- Covers a 12 mm vacuum hose that runs along the top of two parallel blades on a fast slide.
- Datum: the blades' tops, midway between them, at the front face of the plate across their rear ends.
- Blades: outer faces 75 mm apart, 15 mm thick, aluminium, can be tapped from the side.
- Hose: centre 10 mm above the blades. Screw heads on the blades stand 6 mm high.
- Rear plate: its top is 32 mm above the blades. A bracket lies on it and reaches 6 mm forward over the cover, so the cover's top must be level with it.
- Front: a hose distributor begins 385 mm ahead.
- The slide's plate lies 50 mm below the blades' tops.
- Motion: 1.2 m/s, 3 m/s². Damp air with fibre dust. 20 a year.

A cover that only keeps dust and knocks off a hose can be thin, and the blades already give it two straight sides to sit on. It is one channel of 2 mm DC01 sheet, laser-cut, bent twice and painted, about 1.25 kg. No tool is needed beyond the press brake.

Inside it is 76 mm wide, 1 mm more than the blades measure: at 75 mm, once painted, it would have no play to slip over them. The screws draw its sides in. Its roof lies 30 mm above them, 14 mm clear of the hose, and its outer top comes level with the rear plate, where the bracket rests.

The sides reach 35 mm down the blades and stop 15 mm above the slide's plate. Two M5 screws a side, 15 mm below the blades' tops, hold it; it lifts off once they and the rear bracket are out. Apart from the screw holes the sides are closed: nothing has to pass through them, and an opening above the blades' tops would let fibre dust in to the hose. The length is 385 mm, from the rear plate to the distributor.

The part in build123d (millimetres):

```python
"""Hood. The brief's datum lies at (0, -450, 105) here; y points forward along the blades, z up."""

from collections import namedtuple
from build123d import *

X, Y, Z = Vector(1, 0, 0), Vector(0, 1, 0), Vector(0, 0, 1)
BOTH = (-1, 1)


def grid(xs, ys, zs):
    return [(x, y, z) for x in xs for y in ys for z in zs]


def at(origin, up=Z, along=None):
    """A place: where its origin lies, and the ways of its z and x axes."""
    return Location(Plane(origin, x_dir=along or (Y if abs(up.X) > 0.9 else X), z_dir=up))


def spots(places, points):
    """A hole pattern as it lies at each of the places."""
    return [(place * Pos(*point)).position for place in places for point in points]


CLEAR = {3: 3.4, 4: 4.5, 5: 5.5, 6: 6.6, 8: 9, 10: 11, 12: 13.5, 16: 17.5, 20: 22, 45: 46}
Chain = namedtuple("Chain", "high wide radius links cheek")  # links: in the half turn
SMALL_CHAIN = Chain(36, 56, 65, 4, 5)
WIDE_TURN_CHAIN = SMALL_CHAIN._replace(radius=110, links=8)
BRACKET_T = 5
ARM_SKIM = 2
CHANNEL_H = 80
LEG_FOOT = ARM_SKIM - CHANNEL_H
BLADE_X = 30
BLADE_T = 15
BLADE_TAIL = -450
HOOD_T, HOOD_FOOT, HOOD_FRONT, HOOD_PLAY = 2, 70, -65, 0.5  # play: on each side, for paint and bending
HOOD_SIDE = BLADE_X + BLADE_T / 2 + HOOD_PLAY
HOOD_TOP = LEG_FOOT + 2 * WIDE_TURN_CHAIN.radius - BRACKET_T
HOOD_SCREWS = grid([0], [-335, -110], [90])


def rod(diameter, zs, places=(Location(),), mode=Mode.ADD):
    with Locations(*[place * Pos(0, 0, sum(zs) / 2) for place in places]):
        Cylinder(diameter / 2, abs(zs[1] - zs[0]), mode=mode)


def holes(points, out, diameter, depth):
    """Holes that go in at the points, on a face that looks toward out."""
    rod(diameter, (-depth, 0), [at(point, out) for point in points], Mode.SUBTRACT)


def folded(path, thickness, zs, plane):
    """Sheet with square bends, of one thickness inside radius. The path is one of its faces; the metal lies on its left."""
    path = [Vector(point) for point in path]
    lefts = [Z.cross(b - a).normalized() * thickness for a, b in zip(path, path[1:])]
    other = [point + shift for point, shift in zip(path, [lefts[0], *(a + b for a, b in zip(lefts, lefts[1:])), lefts[-1]])]
    with BuildSketch(plane.offset(zs[0])) as section:
        Polygon(*[(point.X, point.Y) for point in path + other[::-1]], align=None)
        for k in range(1, len(path) - 1):
            inner, outer = (other[k], path[k]) if lefts[k - 1].cross(lefts[k]).Z > 0 else (path[k], other[k])
            fillet(section.vertices().sort_by_distance(inner)[0], thickness)
            fillet(section.vertices().sort_by_distance(outer)[0], 2 * thickness)
    extrude(section.sketch, amount=zs[1] - zs[0], dir=plane.z_dir)


roof = HOOD_TOP - HOOD_T
with BuildPart() as hood:
    folded([(-HOOD_SIDE, HOOD_FOOT), (-HOOD_SIDE, roof), (HOOD_SIDE, roof), (HOOD_SIDE, HOOD_FOOT)], HOOD_T, (-HOOD_FRONT, -BLADE_TAIL), Plane.XZ)
    for s in BOTH:
        holes(spots([Pos(s * HOOD_SIDE, 0, 0)], HOOD_SCREWS), -s * X, CLEAR[5], HOOD_T)

result = hood.part
```
